On the rounded top edge at the tail of a delivery robot sits a small emergency switch, and this part keeps rain off it while letting anyone press it through. The edge has a radius of 40 mm; measured from the line on it that faces 45° upward, the switch is centred 4 mm up the curve, is 15 mm long along the edge, 7 mm wide and 5 mm high, and its button rises to 7.5 mm. Its lead enters the body through a 3 mm hole 13 mm along the edge from its centre. Expect sun, frost to −10 °C and hands in gloves; 1,000 a year.

The cover has to flex under a finger and still seal after years outdoors, so I choose EPDM, compression-moulded in one piece.

A foot of 45 × 40 mm, 1.9 mm thick, follows the edge. Its underside has a radius of 40.1 mm, which leaves 0.1 mm for the adhesive that holds and seals it. From the foot rises a hood with a ridge along the switch, about 10 mm above the body. The hood is 2 mm thick, and its inside clears the button by about 0.5 mm: the switch isn't held down at rest, and a short push closes the gap.

The hollow is some 32 mm long, so the lead's hole lies under the hood too and needs no seal of its own. On the robot, one side of the ridge faces straight up and the other straight back, so a hand can press from above or behind. The upper side lies level and rain can stand on it, but the hood is closed there and lets none in.

In the body's colour, nothing on the cover would show that an emergency switch lies under it, and a stranger wouldn't find it in time. So I specify the rubber in emergency-stop red, coloured right through so that wear can't take it off. Red rubber lacks the carbon black that guards black rubber from the sun, so its compound needs a lightfast pigment and a UV stabiliser.

The red also needs yellow round it, and that belongs to the body: I ask its designer for a border of yellow outdoor film, 10 mm wide, round the foot. The rounded edge measures 63 mm from top to back and the foot takes 42 mm of it, so the border has room above and below.

The model, in CadQuery:

```python
"""Rear fitting."""

import cadquery as cq

TOP_R = 40
FITTING_W = 35
FITTING_BASE_W = 45
FITTING_RIDGE = 4
GLUE_LINE = 0.1


def drafted(w, h, r, height, draft, y=0):
    """A rounded prism that narrows by the draft as it rises from z = 28."""
    profile = cq.Sketch().rect(w, h).vertices().fillet(r)
    return cq.Workplane("XY", origin=(0, y, 28)).placeSketch(profile).extrude(height, taper=draft)


def fitting_hood(inset):
    """The raised part of the rear fitting; z points out from the centre of the body's top edge."""
    peak = TOP_R + 12 - 1.4 * inset
    roof = (
        cq.Workplane("YZ")
        .polyline([(FITTING_RIDGE - (peak - 28), 28), (FITTING_RIDGE + (peak - 28), 28), (FITTING_RIDGE, peak)])
        .close()
        .extrude(FITTING_W, both=True)
        .edges("|X")
        .edges(">Z")
        .fillet(5 - inset)
    )
    return roof.intersect(
        drafted(FITTING_W + 2 - 2 * inset, 28 - 2 * inset, 6 - inset, 30, 3, FITTING_RIDGE)
    )


def top_edge(r):
    return cq.Workplane("YZ").circle(r).extrude(100, both=True)


def make_rear_fitting():  # a hood of red rubber, since an emergency switch lies under it
    return (
        drafted(FITTING_BASE_W, 40, 8, 20, 0.6)
        .intersect(top_edge(TOP_R + 2))
        .union(fitting_hood(0))
        .cut(fitting_hood(2))
        .cut(top_edge(TOP_R + GLUE_LINE))
    )


result = make_rear_fitting()
```
